This plate is the backbone of a drinks robot's carriage. y runs right from the axis of the glass that the carriage carries, z up from the table; the plate's rear face is x = 70 from the machine's rear.

Behind it:
- a 12 mm rod along y at z = 59, with two housed bushes to be placed, each 36 long, with M5 threads 26 apart along y and 30.5 in height
- the belt's clamp, two M3 at y = ±7.5, z = 97.5, its top at z = 104
- a cable arm at y = 5 to 14.5, two M3 at z = 58 and 74

In front:
- two 8 mm cross rods at y = 0 and -48, z = 69, each with a spigot 6 across, 4.5 long, tapped M3
- base plate, z = 44 to 49, y = -66 to 53; side plate, y = 53 to 58; both with M3 nuts where you want them; the base's rear edge is cut back 4 mm round the heads of the bushes' screws
- the cross slide's plate, which at the rear row comes over this one with its underside at z = 80; a notch in it, 27 wide about y = 0, takes whatever stands higher there, and stops against it

A 12.3 x 5.7 plug passes through near y = -1, z = 55. Fixed shelves lie at z = 81 above the left end and z = 106 above the middle. The belt pulls with 50 N; the cross rods bring 60 N down. Forty a year.

Rod shoulders and bush screws must stay tight here, or the carriage loses its squareness. Plastic sheet would creep under them, so I take 5 mm aluminium 6061-T6, laser-cut and anodised.

The plate is 125 wide and runs from z = 37 to 79, under the lower shelf by 2 mm and under the cross slide by 1. Only a 25 mm wide ear in the middle rises to z = 104, to meet the belt's clamp.

The bushes sit at y = -24 and 33. That leaves 21 mm between them for the cable arm. The belt pulls 38.5 mm above the rod, so 50 N makes 1,925 N mm, which the bushes, 57 apart, take with 34 N each.

The two spigot holes are reamed to 6.03, as they place the cross rods. The spigots are 0.5 shorter than the plate is thick, so a screw and washer pull each shoulder tight. The other holes have clearance. An upright slot of 16 x 7.5 lets the cable through with its plug on. The base plate covers its lowest 1.5 mm, and from there to the round top a plug 5.7 thick finds 13.2 mm, where it needs 12.3. A slot of 15 from the same lower end would give it 12.2, and miss by 0.1. So the slot runs up to z = 63.5; that gives the plug 0.9 to spare and leaves 2.5 below the spigot hole.

CAD program (CadQuery, mm):

```python
"""Carriage rear. Aluminium: the shoulders of the cross rods and the screws of the bushes are drawn up tight on it.

Drawn flat: x here is the brief's y, y is its z, and z runs forward from the plate's rear face.
"""

import cadquery as cq

SHEET = 8
THIN = 5
CLEAR = {3: 3.4, 4: 4.5, 5: 5.5}
ROD_PLAY = 0.03
PLUG_WAY = (16, 7.5)  # for a lead with its four-way plug on; the base plate covers the lowest 1.5
UPPER_Z = 106
LOWER_Z = 81
ROD_AT = (55, 59)
ROD_D = 12
CHAIN_ARM_U = (5, 14.5)
CHAIN_ARM_SCREWS_Z = (58, 74)
SHELF_GAP = UPPER_Z - LOWER_Z - SHEET
BELT_Z = UPPER_Z - SHELF_GAP / 2
LONG_BUSH = dict(shaft=ROD_D, height=15, width=42, length=36, top=28, wing=24, sleeve=21, holes=(30.5, 26), thread=5, deep=12)  # SC12UU
LONG_BUSHES_U = (-24, 33)
CAR_U = (-66, 59)
CAR_REAR_Z = (37, 79)
CAR_BASE_Z = 44
CAR_SIDE_U = 53
CAR_BASE_SCREWS_U = (-57, 10.5)
CAR_SIDE_SCREWS_Z = (56, 71)
CAR_CABLE_U, CAR_WAY_Z = -1, 55.5
CROSS_RODS_U = (0, -48)
CROSS_ROD_Z = 69
SPIGOT = (6, THIN - 0.5)
CLAMP_Z = (BELT_Z - 6.5, BELT_Z + 6.5)
CLAMP_W = 25
CLAMP_SCREW_GAP = 15


def block(xs, ys, radius):
    """A rounded rectangle from edge to edge, as thick as the plate."""
    return (
        cq.Workplane("XY")
        .center(sum(xs) / 2, sum(ys) / 2)
        .rect(abs(xs[1] - xs[0]), abs(ys[1] - ys[0]))
        .extrude(THIN)
        .edges("|Z")
        .fillet(radius)
    )


def about(middle, width):
    return middle - width / 2, middle + width / 2


def grid(middle, gaps):
    return [(a, b) for a in about(middle[0], gaps[0]) for b in about(middle[1], gaps[1])]


def long_bush_screws():
    return [p for u in LONG_BUSHES_U for p in grid((u, ROD_AT[1]), LONG_BUSH["holes"][::-1])]


def carriage_end_screws():
    return [(u, CAR_BASE_Z + THIN / 2) for u in CAR_BASE_SCREWS_U], [(CAR_SIDE_U + THIN / 2, z) for z in CAR_SIDE_SCREWS_Z]


def chain_arm_screws():
    return [(sum(CHAIN_ARM_U) / 2, z) for z in CHAIN_ARM_SCREWS_Z]


def clamp_screws():
    return [(u, BELT_Z) for u in about(0, CLAMP_SCREW_GAP)]


plate = (
    block(CAR_U, CAR_REAR_Z, radius=2)
    .union(block(about(0, CLAMP_W), (CAR_REAR_Z[0], CLAMP_Z[1]), radius=2))
    .faces(">Z")
    .workplane(origin=(0, 0, 0))
    .pushPoints(long_bush_screws())
    .hole(CLEAR[5])
    .pushPoints([(u, CROSS_ROD_Z) for u in CROSS_RODS_U])
    .hole(SPIGOT[0] + ROD_PLAY)
    .pushPoints(sum(carriage_end_screws(), clamp_screws() + chain_arm_screws()))
    .hole(CLEAR[3])
    .pushPoints([(CAR_CABLE_U, CAR_WAY_Z)])
    .slot2D(*PLUG_WAY, angle=90)
    .cutThruAll()
)

result = plate
```
